A relay antenna hangs below a satellite on four posts. This part joins the posts to the antenna's ground plate. The mounting must be stiff, because the long antenna would otherwise rock at launch.

- Posts: 20 mm in diameter, on a 48 mm square about the axis, with an M5 thread in each lower end.
- Ground plate: its upper face lies 126 mm below the posts' ends. Four M5 clearance holes at radius 47.5 mm, each midway between two posts as seen along the axis, are reached only from below.
- The antenna's cable, 4 mm thick, runs up inside and leaves 12 mm off the axis.
- A fairing surrounds the part and leaves a clear diameter of 108 mm in the lowest 100 mm, and 90 mm above that.
- Load: 1.5 kg at 8 g along the axis and 2 g across.
- The posts' screws must be reachable from below before the plate goes on.
- One a year.

Stiffness rules here, since 1.5 kg at 8 g is only 118 N. A closed tube resists rocking better than four longer posts would, so the part is a can turned from 6061-T6: 88 mm outside, 4 mm wall, 126 mm high.

Its roof is 8 mm thick and seats on the posts' ends. The M5 heads sit inside the can, 1.8 mm clear of the wall, where a long key reaches them through the open bottom. A 42 mm hole in the roof passes the cable and saves weight.

At the foot an outward flange, 106 mm across and 10 mm thick, carries four M5 threads for the ground plate. The screws come from below, so the joint closes last. The flange passes the fairing's opening with 1 mm all round.

The part in CadQuery (millimetres):

```python
"""Relay pedestal. z = 0 is the ground plate's upper face, and the posts' ends lie at z = 126."""

import cadquery as cq

CLEARANCE = {2.9: 3.4, 3: 3.4, 4: 4.5, 5: 5.5, 6: 6.6, 8: 9}
LEAD_IN = 0.5
PEDESTAL_Z = 400
RELAY_Z = 270
RELAY_PLATE_T = 3
RELAY_POST_STEP = 48
RELAY_TOP = PEDESTAL_Z - 1
PEDESTAL_H, PEDESTAL_ROOF_T, PEDESTAL_FLANGE_T, PEDESTAL_SCREW_R = RELAY_TOP - RELAY_Z - RELAY_PLATE_T, 8, 10, 47.5
PEDESTAL = [(40, 0), (53, 0), (53, PEDESTAL_FLANGE_T), (44, PEDESTAL_FLANGE_T), (44, PEDESTAL_H), (21, PEDESTAL_H), (21, PEDESTAL_H - PEDESTAL_ROOF_T), (40, PEDESTAL_H - PEDESTAL_ROOF_T)]


def turned(points, edge=LEAD_IN):
    """A turned piece from its (radius, z) outline, with its square outside corners chamfered."""
    inside = [(44, PEDESTAL_FLANGE_T), (40, PEDESTAL_H - PEDESTAL_ROOF_T)]
    return (
        cq.Workplane("XZ")
        .polyline(points)
        .close()
        .revolve(360, (0, 0), (0, 1))
        .edges("%CIRCLE")
        .filter(lambda e: (round(e.radius()), round(e.Center().z)) not in inside)
        .chamfer(edge)
    )


pedestal = (
    turned(PEDESTAL)
    .copyWorkplane(cq.Workplane("XY", origin=(0, 0, PEDESTAL_H)))
    .rarray(RELAY_POST_STEP, RELAY_POST_STEP, 2, 2)
    .hole(CLEARANCE[5], PEDESTAL_ROOF_T)
    .copyWorkplane(cq.Workplane("XY", origin=(0, 0, PEDESTAL_FLANGE_T)))
    .polarArray(PEDESTAL_SCREW_R, 0, 360, 4)
    .hole(5, PEDESTAL_FLANGE_T)
)

result = pedestal
```
